This block sits between a manifold and a directional valve and holds a pressure reducing cartridge.
- Both faces, from the stud pattern's centre: M6 studs (±27, ±23); P (0, -16.7); A, B (±10.3, -1.6); T (±23.8, 9.5); ports 11.2 mm at most. Seals are needed underneath only.
- Cartridge, depths from its entry face: M30 x 1.5 with 15° O-ring seat; drain holes at 14, in a gap that reaches to the first seal; 27 mm seal at 22 to 26; inlet 27.5 to 43; 17.5 mm seal at 46 to 50; outlet beyond 52. Its hexagon is 40.4 mm over corners.
- Lower P feeds the inlet, the outlet feeds upper P, the drain joins both T ports.
- Outlet gauge port M18 x 1.5, ISO 6149-1, shut by an end plug.
- Nameplate on the long side next to P: four 2 x 5 mm grooved pins, 62 x 28 mm apart, their middle at x = 3 and half the block's height.
- Closures: 350 bar expander plugs; one 9/16-18 plug, head 17.5 mm, in the drain.
- 345 bar in P, A and B; 320 outlet; 40 tank.
- Room 140 x 80 x 55 mm; 2,000 a year.

The fixed studs and ports decide where 345 bar can run. I mill and drill the block from sawn ductile iron bar, phosphate it and grind both port faces; at 2,000 a year a cored casting would still need most of this machining.

The cartridge lies lengthwise, 7.5 mm off centre. Its 17.5 mm bore then keeps 3.25 mm to a stud hole and 3.1 mm to a T port. The 32 mm inlet ring, cut behind the 27 mm bore, ends 3.0 mm before the stud hole. A and B narrow from 10.3 to 7 mm, which leaves 3.3 mm to the 8 mm P galleries. Apart from the 1.7 mm ribs between the O-ring recesses, the thinnest wall round a pressure passage is 2.4 mm, between the end of the gauge thread and a stud hole.

The drain plug's mouth is 4 mm off its gallery, so its head clears the cartridge's hexagon by 1.6 mm; in line they would collide. Recesses 1.35 mm deep squeeze 1.78 mm O-rings by 24%.

CAD program (CadQuery, mm):

```python
"""Body."""

from math import radians, tan
import cadquery as cq

LEFT, RIGHT, WIDTH, HEIGHT, EDGE = -76.5, 46.5, 68.5, 50, 0.5
BOLT_D, BOLT_X, BOLT_Y = 7, 54, 46  # both faces: ISO 4401-05 (NG10, D05)
PORT_P, PORTS_AB, PORTS_T = (0, -16.7), [(10.3, -1.6), (-10.3, -1.6)], [(23.8, 9.5), (-23.8, 9.5)]
PORTS = [PORT_P, *PORTS_AB, *PORTS_T]
PORT_D, MOUTH_DEPTH, AB_D, P_D = 10.3, 2.5, 7, 7.5
RECESS_D = 15.8
RECESS_DEPTH = 1.35
AXIS_Y, AXIS_Z = -7.5, 25  # the cartridge
GAUGE_Y, GAUGE_Z = -8.2, 28  # gauge port under the end plug
DRAIN_Y, DRAIN_Z = 22.5, 19  # plugged mouth of the drain gallery, at tank pressure
POINT = 140  # angle of the drills' points
GALLERY_D, GALLERY_Y, INLET_Z = 8, -12.4, 10  # inlet and outlet galleries
INLET_END, OUTLET_END, P_PAST = -42, -20, 3.5  # where they end; P is drilled past their middles
TANK_Y = 12.4  # tank gallery beside the inlet gallery: it takes the pilot oil to both T ports
DRAIN_D, DRAIN_LINE_Y, DRAIN_END = 4.5, 18.5, -39  # drain gallery
CROSS_X, CROSS_Z, RISER_Y = -59, 17, 14  # cross drilling from the cartridge to the drain gallery, and its spare riser
TAPPINGS = [(-40, 16, INLET_Z), (21, -14.5, GAUGE_Z)]  # from drain to tank gallery, and a spare one of the outlet
SMALL_PLUG, PLUG, LARGE_PLUG = (4, 4, 3), (6, 6.5, 5), (9, 10, GALLERY_D)  # expanders: diameter, length, drilling
PLUG_SUNK = 0.5
PITCH = 1.5
ISO_SEAT, SAE_SEAT = (1.8, 2.4, 15), (1.41, 2.5, 12)  # mouth over the thread, depth, angle
LEAD_IN = 0.6
TAP_LEAD = 2.5
GAUGE_THREAD, GAUGE_FULL, GAUGE_FLOOR = 18, 14.5, 20.5  # port M18x1.5 to ISO 6149-1
DRAIN_THREAD = 14.29
DRAIN_CORE = 12.9
DRAIN_TAP = 13.5
DRAIN_FLOOR = 21
CAVITY_THREAD, CAVITY_CORE, LAND_D, NOSE_D, NOSE_FLOOR = 30, 20.5, 27, 17.5, 58
RING_D, RING_AT, RING_FLOOR = 32, 27.5, 43
HOUSING_THREAD_L = 11
PLATE_X = 3
STUD_X = 62
STUD_Z = 28
STUD_D = 2
STUD_L = 5
CAVITY_TAP, GAUGE_TAP = HOUSING_THREAD_L - 1 + TAP_LEAD * PITCH, GAUGE_FULL + TAP_LEAD * PITCH
BOLTS = [(x * BOLT_X / 2, y * BOLT_Y / 2) for x, y in ((-1, -1), (1, -1), (1, 1), (-1, 1))]
PLATE_HOLES = [(x * STUD_X / 2, y * STUD_Z / 2) for x, y in ((-1, -1), (1, -1), (1, 1), (-1, 1))]
STUDS = [(PLATE_X + x, HEIGHT / 2 + z) for x, z in PLATE_HOLES]
LEAD_L = LEAD_IN / tan(radians(30))
X, Y, Z = cq.Vector(1, 0, 0), cq.Vector(0, 1, 0), cq.Vector(0, 0, 1)


def point(d):
    """Height of a drill's point."""
    return d / 2 / tan(radians(POINT / 2))


def boss(thread, core, seat=ISO_SEAT, z=0):
    """The tapered seat of an O-ring port, and the 45 degree cone down to the thread's core."""
    over, depth, angle = seat
    foot = thread + over - 2 * depth * tan(radians(angle))
    return [(thread + over, z), (foot, z + depth), (core, z + depth + (foot - core) / 2)]


CAVITY_BOSS, GAUGE_BOSS = boss(CAVITY_THREAD, CAVITY_THREAD - PITCH), boss(GAUGE_THREAD, GAUGE_THREAD - PITCH)
DRAIN_BOSS = boss(DRAIN_THREAD, DRAIN_CORE, SAE_SEAT)


def turn(outline):
    """Revolves a half section, closed to the axis."""
    points = dict.fromkeys([(0, outline[0][1]), *[(d / 2, z) for d, z in outline], (0, outline[-1][1])])
    return cq.Workplane("XZ").polyline(list(points)).close().revolve(360, (0, 0, 0), (0, 1, 0))


def drilled(d, depth):
    return turn([(d, 0), (d, depth), (0, depth + point(d))])


def plugged(plug, depth):
    """A drilling with a seat for an expander plug in its mouth."""
    d, length, drilling = plug
    return drilled(drilling, depth).union(cq.Workplane("XY").circle(d / 2).extrude(length + PLUG_SUNK))


def port(seat, thread, tap, floor):
    return turn([*seat, (seat[-1][0], floor)]).union(cq.Workplane("XY").circle(thread / 2).extrude(tap))


def sink(body, tool, way, *places):
    """Cuts a tool at places on a face, with its z pointing into the metal."""
    for place in places:
        body = body.cut(tool.val().moved(cq.Location(cq.Plane(place, normal=way))))
    return body


body = (
    cq.Workplane("XY", origin=((LEFT + RIGHT) / 2, 0, 0))
    .rect(RIGHT - LEFT, WIDTH)
    .extrude(HEIGHT)
    .edges("|Z")
    .chamfer(EDGE)
    .faces("|Z")
    .edges()
    .chamfer(EDGE)
)
for places, d in ((BOLTS, BOLT_D), (PORTS_AB, AB_D), (PORTS_T, PORT_D)):
    body = body.cut(cq.Workplane("XY").pushPoints(places).circle(d / 2).extrude(HEIGHT))
body = body.cut(cq.Workplane("XY").pushPoints(PORTS).circle(RECESS_D / 2).extrude(RECESS_DEPTH))
for way, z, reach in ((Z, 0, INLET_Z), (-Z, HEIGHT, HEIGHT - GAUGE_Z)):
    body = sink(body, drilled(PORT_D, MOUTH_DEPTH), way, *[(x, y, z) for x, y in (PORT_P, *PORTS_AB)])
    body = sink(body, drilled(P_D, reach + P_PAST), way, (*PORT_P, z))

# cavity
cavity = (LEFT, AXIS_Y, AXIS_Z)
bore = turn([(LAND_D + 2 * LEAD_IN, CAVITY_CORE), (LAND_D, CAVITY_CORE + LEAD_L), (LAND_D, RING_AT), (RING_D, RING_AT), (RING_D, RING_FLOOR),
             (NOSE_D + 2 * LEAD_IN, RING_FLOOR), (NOSE_D, RING_FLOOR + LEAD_L), (NOSE_D, NOSE_FLOOR)])
body = sink(body, port(CAVITY_BOSS, CAVITY_THREAD, CAVITY_TAP, CAVITY_CORE), X, cavity)
body = sink(body, bore, X, cavity)

# lower P to the inlet ring; T to T
body = sink(body, plugged(LARGE_PLUG, RIGHT - INLET_END), -X, (RIGHT, GALLERY_Y, INLET_Z), (RIGHT, TANK_Y, INLET_Z))
# cartridge's outlet to upper P
body = sink(body, drilled(GALLERY_D, RIGHT - OUTLET_END), -X, (RIGHT, GALLERY_Y, GAUGE_Z))
body = sink(body, port(GAUGE_BOSS, GAUGE_THREAD, GAUGE_TAP, GAUGE_FLOOR), -X, (RIGHT, GAUGE_Y, GAUGE_Z))

# pilot drain: across, along, then down to the tank gallery
body = sink(body, plugged(PLUG, WIDTH / 2 + DRAIN_LINE_Y), Y, (CROSS_X, -WIDTH / 2, CROSS_Z))
body = sink(body, plugged(SMALL_PLUG, CROSS_Z), Z, (CROSS_X, RISER_Y, 0))
body = sink(body, drilled(DRAIN_D, DRAIN_END - LEFT), X, (LEFT, DRAIN_LINE_Y, DRAIN_Z))
body = sink(body, port(DRAIN_BOSS, DRAIN_THREAD, DRAIN_TAP, DRAIN_FLOOR), X, (LEFT, DRAIN_Y, DRAIN_Z))
for x, y, z in TAPPINGS:
    body = sink(body, plugged(PLUG, HEIGHT - z), -Z, (x, y, HEIGHT))

body = sink(body, drilled(STUD_D, STUD_L), Y, *[(x, -WIDTH / 2, z) for x, z in STUDS])

result = body
```
